A foot carries one rear corner of a large diesel engine on a rubber mount.

- Datum: centre of the mount's top face; y points to the engine, z up.
- Mount: flat top with an upright M20 thread, 40 deep, at the datum.
- Engine: an upright machined pad at y 105, from x -67 to 67 and from z 110 upward. It has four M16 threads, 30 deep, at x ±25, z 160 and z 270.
- Load: up to 9 kN upward from the mount, which is the mount's limit, with steady vibration at 1,500 rpm.
- All screws go in from the mount's side or from above, with a socket.
- Warm, oily air.
- 120 a year.

The mount pushes up 105 mm from the engine's pad, so 9 kN gives 0.95 kN m. It tries to pull the foot's lower end off the pad. About the top edge at z 305, the two lower M16 each take some 3 kN, which is little for that size.

The foot is a bracket with a sole, a back and two side ribs, open at the top and the front, so a socket reaches every screw. The ribs fall from the full height at the back to 30 at the front, as the bending moment does. They are 10 thick in front and about 17 at the back.

I cast it in ductile iron, which stands vibration better than grey iron. The mould parts at the back, and the sides taper from 132 to 124 so that the pattern draws. Back and sole are then milled square to each other. Spot faces leave 20 under the M16 heads and 22 under the M20.

The model, in build123d:

```python
"""Rear foot. Its origin is on its mount; the flywheel housing lies toward +y. The mould parts at its back."""

from build123d import *

MOUNT_H = 75
REAR_MOUNT = (1850, 470, 485)
AXIS_Z = 800
FOOT_PAD_Y, FOOT_SOLE, FOOT_BACK, FOOT_BOLTS = 365, 22, 20, [(x, z) for x in (-25, 25) for z in (-80, 30)]
ADD, CUT = Mode.ADD, Mode.SUBTRACT
X, Y, Z = Vector(1, 0, 0), Vector(0, 1, 0), Vector(0, 0, 1)
WAY = {"X": X, "Y": Y, "Z": Z}


def both_sides(half):
    """An outline from its right half."""
    return [*half, *((-c[0], *c[1:]) for c in reversed(half))]


def plane_at(axis, at):
    return {"X": Plane.YZ.offset(at), "Y": Plane.XZ.offset(-at), "Z": Plane.XY.offset(at)}[axis]


def outline(plane, corners):
    """A sketch through corners (u, v) or (u, v, radius)."""
    with BuildSketch(plane) as sketch:
        Polygon(*[c[:2] for c in corners], align=None)
        for u, v, r in (c for c in corners if len(c) > 2 and c[2]):
            fillet(sketch.vertices().sort_by_distance((u, v, 0))[0], r)
    return sketch.sketch


def prism(axis, a, b, corners, mode=ADD):
    extrude(outline(plane_at(axis, min(a, b)), corners), abs(b - a), dir=WAY[axis], mode=mode)


def turned(profile, way=X, at=(0, 0, 0), mode=ADD):
    """A profile of (along, radius) or (along, radius, fillet), revolved."""
    plane = Plane(at, x_dir=way, z_dir=Plane(at, z_dir=way).x_dir)
    revolve(outline(plane, profile), Axis(at, way), mode=mode)


def steps(start, *lands, bore=0):
    """The profile of a stepped shaft: each land is (diameter, where it ends)."""
    profile = [(start, bore / 2)]
    for d, end in lands:
        profile += [(profile[-1][0], d / 2), (end, d / 2)]
    return [*profile, (profile[-1][0], bore / 2)]


FOOT_WALL, FOOT_AXIS = REAR_MOUNT[1] - FOOT_PAD_Y, AXIS_Z - REAR_MOUNT[2] - MOUNT_H
FOOT_PLAN = both_sides([(62, -55), (66, FOOT_WALL)])


def rear_foot_casting():
    wall, top = FOOT_WALL, FOOT_AXIS + 65
    with BuildPart() as pocket:
        prism("X", -60, 60, [(-60, FOOT_SOLE + 1), (wall - FOOT_BACK - 2, FOOT_SOLE + 6), (wall - FOOT_BACK - 2, top + 20), (-60, top + 20)])
        prism("Z", 0, top + 20, both_sides([(52, -60), (48, wall)]), Mode.INTERSECT)
        fillet([e for e in pocket.edges() if e.center().Y > -60 and e.center().Z < top], 6)
    with BuildPart() as part:
        prism("X", -70, 70, [(-55, 0), (wall, 0), (wall, top), (wall - 35, top - 1, 8), (-55, 30, 8)])
        prism("Z", 0, top, FOOT_PLAN, Mode.INTERSECT)
        add(pocket.part, mode=CUT)
    return part.part


with BuildPart() as part:
    add(rear_foot_casting())
    turned(steps(0, (22, FOOT_SOLE), (42, FOOT_SOLE + 10)), Z, mode=CUT)
    for x, z in FOOT_BOLTS:
        turned(steps(0, (17.5, FOOT_BACK), (34, FOOT_BACK + 3)), -Y, (x, FOOT_WALL, FOOT_AXIS + z), CUT)

result = part.part
```
